The last gear inside a solar toy's drive turns a 3.0 mm steel axle, whose fine knurl measures 3.05 mm, and must never slip on it at 7 mN m. Measured along the axle from the housing's middle, its mate, an 8-tooth gear of module 0.6 with a profile shift of +0.5, has teeth from 2.0 to 6.4 mm, where a much larger ring begins. The mate's axis is 11.4 mm away; up to 1.9 mm, a wall stands 6.3 mm from the axle, and a collar on the axle stops the gear 5.9 mm on the other side of the middle. Yearly need: 30,000.

From the centres, 22.8/0.6 - 8 gives 30 teeth. They may only lie between the wall and the mate's large ring, so I make them 2.6 mm wide, from 2.5 to 5.1 mm. That leaves 0.6 mm to the wall and 1.3 mm to the ring.

That is length enough for the grip. Past its lead-in, 2.3 mm of bore has 22 mm² on the axle. The 0.03 mm press alone gives about 19 MPa when new; if the acetal relaxes to 5 MPa, friction of 0.15 still holds 22 x 5 x 0.15 = 16.5 N at a radius of 1.5 mm, or 25 mN m against the 7 needed. But on so short a bore the teeth could tilt. A hub 6.4 mm across runs back past the wall to the collar and makes the gear 11 mm long in all. It clears the wall by about 3 mm and keeps the teeth square to the axle.

The bore is 2.97 mm, so the knurl's crests stretch it by 0.08/2.97 = 2.7 %. Acetal takes that with 1.7 mm of wall round it, and it runs well against another plastic gear. Lead-ins at both ends of the bore help the axle start.

The teeth have the matching negative shift and carry all the backlash. The gear is moulded with its gate on the flat face, and two pins meet halfway along the bore.

CAD program (build123d, mm):

```python
"""Output gear; z = 0 is the flat face of the teeth, 5.1 mm from the housing's middle, and +z points to the collar."""

from math import acos, cos, degrees, pi, radians, sin, tan
from build123d import *

DRAFT = 0.5
LEAD_IN = 0.3
PRESSURE_ANGLE, DEDENDUM = 20, 1.25
SMALL_TEETH = 8
OUTPUT_TEETH = 30
SECOND_MODULE = 0.6
FINE_SHIFT, SMALL_ADDENDUM, LARGE_ADDENDUM = 0.5, 0.9, 1.15
FINE_BACKLASH, FINE_CLEARANCE = 0.28, 0.4
SMALL_ROOT, LARGE_ROOT = 0.25, 0.6                                  # height of the round at the roots
OUTPUT_GEAR_W = 2.6
OUTPUT_HUB_D = 6.4
OUTPUT_HUB_L = 11
CROSS_AXLE_D = 3
OUTPUT_PRESS = 0.03                                                 # with the knurl 2.7 % at its crests, in acetal


def gear_section(module, teeth, backlash, shift=0, addendum=1, dedendum=DEDENDUM, round_h=0):
    """Involute gear with a tooth on +x; backlash is that of the pair, addendum, dedendum and round_h are in modules."""
    angle, pitch = radians(PRESSURE_ANGLE), module * teeth / 2
    base, tip, root = pitch * cos(angle), pitch + module * (addendum + shift), pitch - module * (dedendum - shift)
    thick = module * (pi / 2 + 2 * shift * tan(angle)) - backlash / 2

    def flank(r):
        roll = acos(min(base / r, 1))
        return thick / 2 / pitch + tan(angle) - angle - tan(roll) + roll

    def at(r, a):
        return r * cos(a), r * sin(a)

    foot, step = root + module * round_h, 2 * pi / teeth
    start = max(base, foot)
    # A flank is one arc, or two on a pinion, where the involute curves most
    radii = [start + (tip - start) * f for f in ((0, 0.5, 1) if teeth > SMALL_TEETH else (0, 0.1, 0.3, 0.65, 1))]
    with BuildLine() as tooth:
        for s in (-1, 1):
            for k in range(0, len(radii) - 1, 2):
                ThreePointArc(*[at(r, s * flank(r)) for r in radii[k:k + 3]])
            if foot < base:
                Line(at(foot, s * flank(base)), at(base, s * flank(base)))
        Line(at(tip, -flank(tip)), at(tip, flank(tip)))
        if round_h:
            ThreePointArc(at(foot, flank(start)), at(root, step / 2), at(foot, step - flank(start)))
        else:
            Line(at(root, flank(start)), at(root, step - flank(start)))
    with BuildSketch() as gear:
        make_face([edge.rotate(Axis.Z, k * degrees(step)) for k in range(teeth) for edge in tooth.edges()])
    return gear.sketch


def fine_ring(module, teeth, start):
    """Section of an inner gear at z = start. Its roots are round, and lie the clearance below its mate's tips; all backlash comes off the large gear."""
    if teeth == SMALL_TEETH:
        section = gear_section(module, teeth, 0, FINE_SHIFT, SMALL_ADDENDUM, LARGE_ADDENDUM + FINE_CLEARANCE, SMALL_ROOT)
    else:
        section = gear_section(module, teeth, 2 * FINE_BACKLASH * module, -FINE_SHIFT, LARGE_ADDENDUM, SMALL_ADDENDUM + FINE_CLEARANCE, LARGE_ROOT)
    return Pos(0, 0, start) * section


def fine_bore(diameter, length, lead):
    """Bore from z = 0 to length, with a lead-in at both ends."""
    r = diameter / 2
    with BuildPart() as bore:
        with BuildSketch(Plane.XZ):
            Polygon((0, 0), (r + lead, 0), (r, lead), (r, length - lead), (r + lead, length), (0, length), align=None)
        revolve(axis=Axis.Z)
    return bore.part


teeth = fine_ring(SECOND_MODULE, OUTPUT_TEETH, 0)
with BuildPart() as gear:
    extrude(teeth, amount=OUTPUT_GEAR_W)
    with BuildSketch(Plane.XY.offset(OUTPUT_GEAR_W)):
        Circle(OUTPUT_HUB_D / 2)
    extrude(amount=OUTPUT_HUB_L - OUTPUT_GEAR_W, taper=DRAFT)
    add(fine_bore(CROSS_AXLE_D - OUTPUT_PRESS, OUTPUT_HUB_L, LEAD_IN), mode=Mode.SUBTRACT)

result = gear.part
```
